The battery case of a drone is a deep nylon box, open at its rear end, with twelve cells pushed in from there. Your part closes that end for good. Nobody opens it again, and drizzle must stay out.

Datum: the case's rear end face; depths run inward.

- Opening: 44.5 x 66.3 mm, corners of 11 mm radius.
- The cells end 5.65 mm in. Live nickel strips on them stand up to 5.35 mm, within 15.9 mm of the centre across and 27 mm up and down. Nothing may press on the strips.
- Two 4 mm leads leave through the case's top wall, 3.5 mm in, at 10 mm to the left of centre and 4 mm to the right. Thin leads follow further in, up to 8 mm from the centre. All lie in notches through that wall, which are open to the rear end face. Together the notches span from 12.1 mm left of centre to 8.75 mm right, and reach up to 7.5 mm in.

The cells weigh 0.84 kg and lean on the lid, with about 8 N, when the aircraft is stood on its tail. 200 a year.

The lid has to close the box and also stop the cells from creeping back, without touching the live strips. So it is a shallow tray that fits inside the opening: a 1.5 mm plate with a rim 1.35 mm thick.

The rim reaches 5.35 mm in, 0.3 mm short of the cells. It lies outside the strips, so if the cells shift they meet nylon at their outer edges. Behind the strips there is a free space of 3.85 mm.

The outline is 0.15 mm smaller than the opening on every side. Most printed lids then go in as they are. But lid and case can each be about 0.3 mm out, which is all the play there is across the opening, so a tight lid has its edges sanded. The play also leaves a joint for adhesive along the rim, which seals it.

The top of the rim is cut away over 26.5 mm, so the thick leads can rise past it; the gap, and the case's notches above it, are filled with silicone round the leads. PA12 insulates and bonds to the case, which is nylon too. At 200 a year it is printed, not moulded.

CAD program (CadQuery, mm):

```python
"""Pack lid. The case's rear end face is at y = 87.5, and depths run toward -y; x = 0, z = 0 is the opening's centre, with +x to the left and z up."""

import cadquery as cq

CELL_D = 21.6
CELL_L = 70.2
CELL_PITCH = 21.8
CELLS_Y = 11.5
STRIP_T = 0.3
CELL_WRAP, CELL_PLAY = 0.15, 0.4  # a side, round the block, which is bedded in silicone
PACK_CORNER = 12
PACK_BACK = 87.5
PACK_WALL = 1
PACK_W, PACK_H = (CELL_D + (cells - 1) * CELL_PITCH + 2 * (CELL_WRAP + CELL_PLAY + PACK_WALL) for cells in (2, 3))
LID_T = 1.5
LID_PLAY = 0.15
MAIN_LEAD_D = 4


def station(y):
    """The plane across the aircraft at y, with z up in it; its normal points to the nose."""
    return cq.Workplane("XZ", origin=(0, y, 0))


def slab(width, height, radius, plane, depth):
    return plane.rect(width, height).extrude(depth).edges("|Y").fillet(radius)


PACK_ROOM = (PACK_W - 2 * PACK_WALL, PACK_H - 2 * PACK_WALL, PACK_CORNER - PACK_WALL)
CELLS_FRONT = CELLS_Y - CELL_L - STRIP_T / 2 - STRIP_T

width, height, corner = PACK_ROOM
# bonded in by its rim, with the notches sealed in silicone
lid = slab(width - 2 * LID_PLAY, height - 2 * LID_PLAY, corner - LID_PLAY, station(PACK_BACK), PACK_BACK - 2 * CELLS_Y + CELLS_FRONT)
lid = lid.cut(slab(width - 3, height - 3, corner - 1.5, station(PACK_BACK - LID_T), PACK_BACK - CELLS_Y))
lid = lid.cut(station(PACK_BACK - LID_T).center(0, height / 2).rect(width - 2 * corner + MAIN_LEAD_D, 4).extrude(10))

result = lid
```
